- Carries a diamond wire die in the plastic nose of an EDM guide.
- Diamond: 2 mm across, 1 mm thick, with a 0.255 mm bore that is not exactly central. Its wider mouth must face the nose.
- Seat: a 3.3 mm plastic bore, open at the rear only. The diamond's bore must end up within 2 µm of the seat's axis, with no play.
- A flat ceramic part lies against the diamond on each side, and both must touch it.
- The wire pulls sideways with 5 N; a jam pushes along the axis with 45 N.
- Works in deionised water, shut in by its neighbours.
- 8,000 a year.

The stone's bore is off centre and the seat is plastic, so something that can be ground must lie between them. A turned stainless ring does this.

Its hole is 2.02 mm, leaving 0.01 mm all round for braze. The grade is 304, since the sulphur in free-cutting 303 would disturb the braze. A jam loads the joint with 45 N over 6.3 mm², or 7 MPa.

After brazing, the ring is strung on a taut wire through the diamond and ground outside, so the outside follows the bore and not the stone. It finishes at 3.32 mm, 0.02 mm tight in the seat. Any sliding fit would spend the 2 µm at once.

The length is ground to the stone's 1 mm, so both ceramics reach the diamond. A lead 0.15 mm long at 30° starts the press fit without shaving the plastic. It also marks the nose end, where the wider mouth belongs.

The model, in build123d:

```python
"""Die mount."""

from math import radians, tan
from build123d import *

SEAT_D = 3.3  # the plastic bore that the ring is pressed into
MOUNT_D = SEAT_D + 0.02  # a press fit, ground true to the diamond's bore after brazing
MOUNT_LEAD, PRESS_ANGLE = 0.15, 30
DIE_D, DIE_LENGTH = 2, 1
BRAZE_PLAY = 0.02
HANGING = (Align.CENTER, Align.CENTER, Align.MAX)


def slope(angle):
    return tan(radians(angle))


with BuildPart() as mount:
    Cone(MOUNT_D / 2, MOUNT_D / 2 - MOUNT_LEAD * slope(PRESS_ANGLE), MOUNT_LEAD, align=HANGING)
    with Locations((0, 0, -MOUNT_LEAD)):
        Cylinder(MOUNT_D / 2, DIE_LENGTH - MOUNT_LEAD, align=HANGING)
    Hole((DIE_D + BRAZE_PLAY) / 2)

result = mount.part
```
